Closing the underside of a micro servo, this cover supports what lies above it and keeps a tug on the lead away from the solder. With z from its outer face and x from the output axis, it meets a 23 × 10 mm shell (x -5 to 18) at z 3.8 mm, whose 0.6 mm lip enters it; it carries a 14.5 × 8 × 0.6 mm board from x -4, underside at z 2.2, its corner at (-4, 4) cut away by 2.9 mm along both edges to pass a screw boss, held down from above at (-3, -3.8) and (8.4, ±3.8), with notches of 1.2 mm radius in both long edges at x 0.7, through which it must back up a 7.8 mm potentiometer at z 7.1. A motor ends at z 0.9, three 1 mm cores leave side by side at x -5 just under the seam, and 1 mm screws with 1.7 × 0.65 mm heads go up at (-3.7, 3.7) and (16.7, -3.7) without standing proud; we need 200,000 a year, for damp and dry rooms.

The motor's tail leaves room for a floor of 0.8 mm, and I keep the walls the same so that the nylon fills and cools evenly. Everything inside stands straight up from the floor, so a plain two-part mould releases it.

Two half-round posts pass the board's notches and end at z 7.1 mm, against the potentiometer's back. Three ledges carry the board at z 2.2, directly under the points where it is held down, so it is not bent.

The lead's notch is 3.4 mm wide and 1 mm deep for three 1 mm cores. A rib 0.2 mm high across it squeezes them by a fifth against the shell above, and that grip takes the tug. The screw heads sit in pockets 0.8 mm deep, with bosses round them. A rebate 0.7 mm deep takes the 0.6 mm lip, so the outer rims close first.

The part in build123d (millimetres):

```python
"""Bottom cover."""

import math
from build123d import *

LEAD_END, MOTOR_END = -5.0, 18.0
THICKNESS = 10.0
CORNER_R, EDGE_R, BASE_R = 0.9, 0.35, 0.25
WALL, INNER_R = 0.8, 0.25
DRAFT = 0.6
LOWER_SEAM = 3.8
CEILING = 10.1
LIP_H = 0.6
LENGTH, MIDDLE = MOTOR_END - LEAD_END, (LEAD_END + MOTOR_END) / 2
INSIDE = THICKNESS / 2 - WALL
SIDE_PLAY, END_PLAY, CLEAR = 0.05, 0.1, 0.15  # between pieces that stand still
SMALL_LEAD_IN = 0.15
POT_H = 3.0
POST_X, POST_R, POST_W = 0.7, 1.05, 1.8  # two posts of the bottom cover stand behind it
POT_Z = CEILING - POT_H
SCREW_HEAD = 1.7
SCREW_INSET, TOP_SCREW_X = 1.3, 8.4
SCREW_CLEAR = 1.2
BASE_BOSS_R = 1.4
BASE_SCREW_SINK = 0.8
SCREW_Y = THICKNESS / 2 - SCREW_INSET
BASE_SCREWS = [(LEAD_END + SCREW_INSET, SCREW_Y), (MOTOR_END - SCREW_INSET, -SCREW_Y)]
BOARD_W = 8.0
BOARD_Z = 2.2
BOARD_RESTS = [(-3.0, -1), (TOP_SCREW_X, -1), (TOP_SCREW_X, 1)]  # x, and the side wall
REST_W, REST_Y = 0.7, 3.45
CORE_D = 1.0
NOTCH_W, NOTCH_DRAFT = 3 * CORE_D + 0.4, 5
PINCH_H, PINCH_W = 0.2, 0.5  # rib that squeezes the lead by a fifth
UP = (Align.CENTER, Align.CENTER, Align.MIN)
DOWN = (Align.CENTER, Align.CENTER, Align.MAX)


def level(z):
    return Plane.XY.offset(z)


def outline(z, inset=0.0):
    """The case's plan at height z, moved in by inset."""
    with BuildSketch(level(z)) as plan:
        with Locations((MIDDLE, 0)):
            RectangleRounded(LENGTH - 2 * inset, THICKNESS - 2 * inset, max(CORNER_R - inset, EDGE_R))
    return plan.sketch


def screw_boss(x, y, r):
    """The plan of a boss round a screw, run out to the side wall, and for a base screw to the end wall too."""
    to_end = math.copysign(SCREW_INSET, x - MIDDLE) if (x, y) in BASE_SCREWS else 0
    with BuildSketch() as plan:
        with Locations((x + to_end / 2, y + math.copysign(SCREW_INSET, y) / 2)):
            RectangleRounded(2 * r + abs(to_end), 2 * r + SCREW_INSET, r - SIDE_PLAY)
    return plan.sketch


def pocket(z_mouth, z_floor, screws, boss_r):
    """The room inside a shell's walls and screw bosses, drafted and rounded at its floor, as a solid to subtract."""
    with BuildPart() as room:
        extrude(outline(z_mouth, WALL), z_floor - z_mouth, taper=DRAFT)
        fillet(room.edges().group_by(Axis.Z)[-1 if z_floor > z_mouth else 0], INNER_R)
        with BuildSketch(level(z_mouth)):
            for x, y in screws:
                add(screw_boss(x, y, boss_r))
        extrude(amount=z_floor - z_mouth, taper=-DRAFT, mode=Mode.SUBTRACT)
    return room.part


def lead_notch():
    with BuildSketch(level(LOWER_SEAM)) as plan:
        with Locations((LEAD_END, 0)):
            Rectangle(4 * WALL, NOTCH_W)
    return plan.sketch


with BuildPart() as cover:
    extrude(outline(LOWER_SEAM), -LOWER_SEAM, taper=DRAFT)
    fillet(cover.edges().group_by(Axis.Z)[0], BASE_R)
    add(pocket(LOWER_SEAM, WALL, BASE_SCREWS, BASE_BOSS_R), mode=Mode.SUBTRACT)

    # Rebate for the middle case's half lap, with a lead-in
    rebate_floor = LOWER_SEAM - LIP_H - END_PLAY
    with BuildPart(mode=Mode.SUBTRACT):
        extrude(outline(LOWER_SEAM, WALL / 2), rebate_floor - LOWER_SEAM)
        extrude(outline(LOWER_SEAM, WALL / 2 - SMALL_LEAD_IN), -2 * SMALL_LEAD_IN, taper=35)
        with Locations(*[(x, y, LOWER_SEAM) for x, y in BASE_SCREWS]):
            Box(2 * BASE_BOSS_R + CLEAR, 2 * BASE_BOSS_R + CLEAR, LOWER_SEAM, align=DOWN, mode=Mode.SUBTRACT)

    # Two half-round posts pass the board's notches and hold the potentiometer against the deck
    for side in (-1, 1):
        with BuildPart() as pillar:
            with BuildSketch(level(WALL)):
                with Locations((POST_X, side * BOARD_W / 2)):
                    Circle(POST_R)
                add(outline(0, WALL + END_PLAY), mode=Mode.INTERSECT)
            extrude(amount=POT_Z - WALL, taper=DRAFT)
            chamfer(pillar.edges().group_by(Axis.Z)[-1], END_PLAY)
            with BuildSketch(level(WALL)):
                with Locations((POST_X, 0)):
                    Rectangle(POST_W, THICKNESS)
            extrude(amount=POT_Z - WALL, taper=DRAFT, mode=Mode.INTERSECT)
        with Locations((POST_X, side * INSIDE, WALL)):
            Box(POST_W, WALL, rebate_floor - WALL, align=UP)

    # Ledges for the board
    for x, side in BOARD_RESTS:
        with Locations((x, side * (REST_Y + INSIDE + WALL / 2) / 2, WALL)):
            Box(REST_W, INSIDE + WALL / 2 - REST_Y, BOARD_Z - WALL, align=UP)

    # Notch for the lead; its rib pinches the cores against the middle case's rim
    extrude(lead_notch(), -CORE_D, taper=NOTCH_DRAFT, mode=Mode.SUBTRACT)
    with Locations((LEAD_END + WALL / 2, 0, LOWER_SEAM - CORE_D)):
        Box(PINCH_W, NOTCH_W, PINCH_H, align=UP)

    # Sunk screw heads
    with Locations(*BASE_SCREWS):
        Cylinder(SCREW_CLEAR / 2, LOWER_SEAM, align=UP, mode=Mode.SUBTRACT)
        Cylinder((SCREW_HEAD + CLEAR) / 2, BASE_SCREW_SINK, align=UP, mode=Mode.SUBTRACT)

result = cover.part
```
